Near the detector, the painted aluminium flanks of a ring-shaped X-ray arm get knocked by instruments and drape clips, and each of the two flanks needs a guard over 12° of arc. From the ring's centre, the flat flank runs from radius 760 to 781 mm. As the arm turns, roller blocks pass over everything beyond radius 780, and a wiper passes 3 mm off the flank from radius 776 outward, so nothing may catch there. The guard is wiped with disinfectant daily and must be replaceable; 300 a year.

What passes over the flank decides the size. The strip is an arc from radius 762 to 778 mm: it stays on the flat, 2 mm short of the roller blocks. At 2 mm thick it leaves 1 mm under the wiper.

Stainless 304 takes knocks and disinfectant without any coating that could chip. Laser cutting gives the curve directly from sheet, as the flank is flat and nothing needs bending. Tumbling then takes the sharp edges off, which matters beside gloves and drapes.

Three M3 countersunk screws hold it, one in the middle and one 5° to either side, about 67 mm apart. Their heads are some 1.9 mm deep, so they sink fully into the sheet and stay clear of the wiper. Screws, unlike adhesive, let a dented strip be changed without harming the paint. Since the arc is symmetrical, the same strip fits both flanks.

The model, in OpenSCAD:

```openscad
// Detector strip.

$fn = 96;

eps = 0.01;
ARC_STEPS = 48;

M = 3;
CLEARANCE = 3.4;

STRIP_R = [762, 778];
STRIP_ARC = 12;
STRIP_T = 2;
STRIP_SCREWS = [-5, 0, 5];

function polar(r, angle) = [r * cos(angle), r * sin(angle)];

function arc(r, a0, a1) =
    [for (i = [0 : ARC_STEPS]) polar(r, a0 + (a1 - a0) * i / ARC_STEPS)];

// The face that the head bears on is at z = 0, and the head points up.
module sunk_hole(m, clearance, grip) {
    head = 2.24 * m + 0.1;         // ISO 10642
    rotate_extrude()
        polygon([
            [0, -grip - eps],
            [clearance / 2, -grip - eps],
            [clearance / 2, (clearance - head) / 2],
            [head / 2, 0],
            [head / 2, eps],
            [0, eps]
        ]);
}

module sector(r0, r1, a0, a1) {
    polygon(concat(arc(r1, a0, a1), arc(r0, a1, a0)));
}

difference() {
    linear_extrude(STRIP_T)
        sector(STRIP_R[0], STRIP_R[1], -STRIP_ARC / 2, STRIP_ARC / 2);
    for (a = STRIP_SCREWS)
        rotate([0, 0, a])
            translate([(STRIP_R[0] + STRIP_R[1]) / 2, 0, STRIP_T])
                sunk_hole(M, CLEARANCE, STRIP_T);
}
```
